This part links a ball screw to its thrust bearings and its belt pulley. Datum: front face of the front bearing, z rearward.

- Screw: shoulder at z −9.5, then a plain end 5.97 mm across and 6.5 mm long, with a 2 mm cross hole 3.5 mm behind the shoulder.
- Bearings: two, 8 mm bore, z 0 to 14. Their inner rings are 12.5 mm across and must be clamped together.
- Lock nut: M8 x 1, 4 mm thick, against the rear bearing.
- Pulley: 5 mm bore, z 21 to 35. One of its M3 set screws, at z 32.5, needs a flat.
- Ahead of the bearings it turns inside a 15 mm hole.
- Loads: 540 N both ways, 0.45 N m at a stall, 2,000 rpm.
- Greased, dry space.
- 3,000 a year.

Steps, a thread and a bore on one axis make this a turned part. Free-cutting steel carries the load easily, and nickel plating protects it.

The head is 13 mm across: wide enough to back the 12.5 mm inner ring, and 1 mm clear of the 15 mm hole. The screw's shoulder pushes straight on its front face. Its 6 mm bore is a slip fit on the screw's end, so the two can be turned until the cross holes line up for a 2 mm pin. It is reamed 6.9 mm deep, and the end never bottoms.

Behind the 8 mm journal a relief 6.5 mm across starts 1 mm inside the rear bearing, so the lock nut closes on the ring and not on the end of its thread. This is the weakest section that carries thrust: 33 mm², or 16 MPa at 540 N.

The pulley seat is 4.98 mm across, with a flat on its last 7 mm.

The part in CadQuery (millimetres):

```python
"""Connecting shaft."""

import math
import cadquery as cq

STROKE = 200
EDGE = 0.3
PIN_D = 2
PAST_REAMER = 0.6
BODY_L = STROKE + 114.5
REAR_SEAT_L = 20.5
RELIEF_W, RELIEF = 1.5, 1.5  # width of a thread relief, and what it takes off the diameter
BEARING_BORE = 8
BEARING_W = 7
HOLDER_X, BEARING_Z = BODY_L - REAR_SEAT_L, 8
BEARING_X = HOLDER_X + BEARING_Z
SHAFT_D, SHAFT_FLAT = 5, 2
HEAD_D = 13
HEAD_L = 9.5
PIN_Z = -6
SHAFT_BORE, SPIGOT_L = 6, 6.5
SHAFT_BORE_L = SPIGOT_L + 0.4
SHAFT_DRILL = SHAFT_BORE - 0.2
PULLEY_W = 7
HUB_L = 6
FLANGE_T = 1
PULLEY_X = BODY_L + 9.5
SHAFT_SHOULDER = PULLEY_X - FLANGE_T - BEARING_X
SHAFT_END, SHAFT_FLAT_L = SHAFT_SHOULDER + FLANGE_T + PULLEY_W + HUB_L, 7


def drill_point(d):
    return d / 2 / math.tan(math.radians(70))


reamed, drilled = SHAFT_BORE_L - HEAD_L, SHAFT_BORE_L + PAST_REAMER - HEAD_L

shaft = (
    cq.Workplane("XY", origin=(0, 0, -HEAD_L))
    .circle(HEAD_D / 2)
    .extrude(HEAD_L)
    .edges("%CIRCLE")
    .chamfer(EDGE)
    .faces(">Z")
    .workplane()
    .circle(BEARING_BORE / 2)
    .extrude(SHAFT_SHOULDER)
    .faces(">Z")
    .edges()
    .chamfer(0.7)
    .faces(">Z")
    .workplane()
    .circle((SHAFT_D - 0.02) / 2)
    .extrude(SHAFT_END - SHAFT_SHOULDER)
    .faces(">Z")
    .edges()
    .chamfer(EDGE)
)

relief = (
    cq.Workplane("XY", origin=(0, 0, 2 * BEARING_W - 1))
    .circle(HEAD_D / 2)
    .circle((BEARING_BORE - RELIEF) / 2)
    .extrude(RELIEF_W)
)

bore = (
    cq.Workplane("XZ")
    .polyline([
        (0, -HEAD_L),
        (SHAFT_BORE / 2 + EDGE, -HEAD_L),
        (SHAFT_BORE / 2, EDGE - HEAD_L),
        (SHAFT_BORE / 2, reamed),
        (SHAFT_DRILL / 2, reamed),
        (SHAFT_DRILL / 2, drilled),
        (0, drilled + drill_point(SHAFT_DRILL)),
    ])
    .close()
    .revolve(360, (0, 0), (0, 1))
)

pin_hole = cq.Workplane("XZ", origin=(0, 0, PIN_Z)).circle(PIN_D / 2).extrude(HEAD_D, both=True)

flat = (
    cq.Workplane("XY")
    .box(SHAFT_D, 1, 2 * SHAFT_FLAT_L, centered=(True, False, True))
    .translate((0, SHAFT_FLAT, SHAFT_END))
)

result = shaft.cut(relief).cut(bore).cut(pin_hole).cut(flat)
```
